The front of a grinding chamber's hood has to stay on during a wheel change, while a hatch before each of two wheels comes off. This part is that fixed front. Coordinates are from the table's axis, with y toward the rear.

- Supports: outward lips on the side walls, x = ±424 to ±445, with M4 threads at x = ±436, y = -208.7, -8.7 and 191.3.
- A splash apron hangs from it along two lines from (0, 0) to (±421, -243). A dividing wall hangs from it along x = 0. Both are 1.9 sheet.
- The loading bay in front of the apron stays open.
- Each hatch lies on top, from x = 12 to 416 on its side. Its front edge follows y = 18 - 0.577x. Two M4 screws hold it at x = 408, y = ±150.
- The wheel guards, 270 across, are centred at (±190.5, 233).
- The hood's rear part starts at y = 233.5.
- Water and grit from below.
- Make 30 a year.

With both hatches off, what remains is a frame: a strip along the apron, one strip down the middle and one at each side. The two openings run out through the rear edge, so nothing crosses in front of the wheels.

Each opening reaches from x = 28 to 400, well past the wheel guard, which spans 55 to 326. The hatches overlap the sheet by 16 at the middle and the sides, which keeps spray in without a seal.

The middle strip is 56 wide, the side strips 45 and the front one 34. Such narrow strips of 1.9 sheet would be limp alone. The apron and the dividing wall, welded on edge beneath them, stiffen the front and the middle, and the side strips lie on the chamber's lips.

I use 304 because it is wet all day and must be welded. It is laser-cut flat. Six holes of 4.5 fix it to the lips, and four M4 threads, tapped in the sheet, hold the hatches.

CAD program (build123d, mm):

```python
"""Hood lid."""

import math
from collections import namedtuple
from build123d import *

SHEET = 1.9
CHUCK_R = 220
CHUCK_ANGLES = (270, 30, 150)  # loading, coarse and fine position
WHEEL_D = 250
WHEEL_RIM = 4
ADD, CUT = Mode.ADD, Mode.SUBTRACT
RIGHT = (1, 0, 0)
BACK = (0, 1, 0)
UP = (0, 0, 1)
HERE, BOTH = Location(), (-1, 1)
G_EIGHTH, G_QUARTER, G_HALF = 9.73, 13.16, 20.96  # pipe threads, ISO 228
PITCH = {3: 0.5, 4: 0.7, 5: 0.8, 6: 1, 8: 1.25, 10: 1.5, 12: 1.75, 16: 2, 20: 2.5, 24: 3, G_EIGHTH: 0.907, G_QUARTER: 1.337, G_HALF: 1.814}
CLEAR = {3: 3.4, 4: 4.5, 5: 5.5, 6: 6.6, 8: 9, 10: 11, 12: 13.5, 16: 17.5}
HEAD = {3: 5.5, 4: 7, 5: 8.5, 6: 10, 8: 13, 10: 16, 12: 18, 16: 24}
Screws = namedtuple("Screws", "kind d length seats")


def frame(origin, z=UP, x=None):
    """A place at origin whose z and x point these ways."""
    return Location(Plane(origin, x_dir=x or (BACK if abs(z[0]) > 0.5 else RIGHT), z_dir=z))


def places(at):
    """One place or point, or a list of them, as a list of places."""
    return [p if isinstance(p, Location) else Location(p) for p in (at if isinstance(at, list) else [at])]


def each(outer, inner):
    return [a * b for a in places(outer) for b in places(inner)]


def pm(size, middle=0):
    return (middle - size, middle + size)


def polar(r, angle, z=0):
    return (r * math.cos(math.radians(angle)), r * math.sin(math.radians(angle)), z)


def grid(xs, ys, zs=0):
    xs, ys, zs = (v if isinstance(v, (tuple, list, range)) else [v] for v in (xs, ys, zs))
    return [(x, y, z) for x in xs for y in ys for z in zs]


def row(count, pitch, middle=0):
    return [middle + (k - (count - 1) / 2) * pitch for k in range(count)]


def outline(points):
    """A face through corners (u, v) or (u, v, radius)."""
    corners, edges = [], []
    for before, corner, after in zip(points[-1:] + points[:-1], points, points[1:] + points[:1]):
        at, r = Vector(corner[:2]), corner[2] if len(corner) > 2 else 0
        a, b = (Vector(before[:2]) - at).normalized(), (Vector(after[:2]) - at).normalized()
        half = math.radians(a.get_angle(b)) / 2
        corners.append([at + a * (r / math.tan(half)), at + (a + b).normalized() * (r / math.sin(half) - r), at + b * (r / math.tan(half))] if r else [at])
    for corner, after in zip(corners, corners[1:] + corners[:1]):
        if len(corner) == 3:
            edges.append(Edge.make_three_point_arc(*corner))
        if (after[0] - corner[-1]).length > 1e-6:
            edges.append(Edge.make_line(corner[-1], after[0]))
    return Face(Wire(edges))


def prism(points, span, axis="z", at=HERE, mode=ADD):
    """Extrudes an outline over span: points are (x, y) along z, (y, z) along x, (x, z) along y."""
    plane, way = {"z": (Plane.XY, 1), "x": (Plane.YZ, 1), "y": (Plane.XZ, -1)}[axis]
    for place in places(at):
        start = Plane(place * plane.offset(way * span[0]).location)
        with BuildSketch(start) as section:
            add(outline(points))
        extrude(section.sketch, amount=way * (span[1] - span[0]), dir=start.z_dir, mode=mode)


def disc(d, z0, z1, at=HERE, mode=ADD):
    with Locations(*each(at, (0, 0, (z0 + z1) / 2))):
        Cylinder(d / 2, abs(z1 - z0), mode=mode)


def bore(d, z0, z1, at=HERE):
    disc(d, z0, z1, at, CUT)


def screws(d, length, points, way=UP, kind="Cap"):
    """A set of screws whose heads bear at these points and look this way."""
    return Screws(kind, d, length, [frame(p, way) for p in points])


def holes(joint, at=HERE, sunk=0):
    """Clearance holes for a set of screws, counterbored over the heads by sunk."""
    bore(CLEAR[joint.d], -joint.length, 0, each(at, joint.seats))
    if sunk:
        bore(HEAD[joint.d] + (1 if joint.d < 8 else 2), 0, sunk, each(at, joint.seats))


def taps(joint, at=HERE):
    """Tapped holes for a set of screws, four pitches deeper than their tips."""
    bore(joint.d, -joint.length - 4 * PITCH[joint.d], 0, each(at, joint.seats))


GRIND_SPOT = Vector(polar(CHUCK_R, CHUCK_ANGLES[1]))
HEADS = {name: Pos(side * GRIND_SPOT.X, GRIND_SPOT.Y + (WHEEL_D - WHEEL_RIM) / 2) for name, side in (("coarse", 1), ("fine", -1))}  # each rim crosses its chuck's axis
PAN = 425
PAN_BACK = 428
HOOD_Z = 338
LIP = 20
PAN_CORNER = -PAN * math.tan(math.radians(30))
HOOD_SPLIT = HEADS["fine"].position.Y
HATCH_X = (28, 400)
HATCH_LAP = 16
HATCH_SCREWS = [screws(4, 10, grid(s * (HATCH_X[1] + HATCH_LAP / 2), (-150, 150), 2 * SHEET), kind="Button") for s in BOTH]
HOOD_SCREWS = screws(4, 10, grid(pm(PAN + 11), row(4, 200, (PAN_CORNER + PAN_BACK) / 2), HOOD_Z + SHEET) + grid(0, PAN_BACK + 12, HOOD_Z + SHEET), kind="Button")


def hatch_outline(lap=0):
    inner, outer, slope = HATCH_X[0] - lap, HATCH_X[1] + lap, math.tan(math.radians(30))
    return [(inner, HOOD_SPLIT - 0.5), *[(x, 34 - lap - x * slope, 6) for x in (inner, outer)], (outer, HOOD_SPLIT - 0.5)]


side = [(PAN, PAN_CORNER - 5), (PAN + LIP, PAN_CORNER - 5), (PAN + LIP, HOOD_SPLIT - 0.5)]
with BuildPart() as p:
    prism([(0, -5, 5)] + side + [(-x, y) for x, y in side[::-1]], (0, SHEET))
    prism(hatch_outline(), pm(SHEET), at=[HERE, Rot(0, 180, 0)], mode=CUT)
    holes(HOOD_SCREWS, (0, 0, -HOOD_Z))
    for joint in HATCH_SCREWS:
        taps(joint)

result = p.part
```
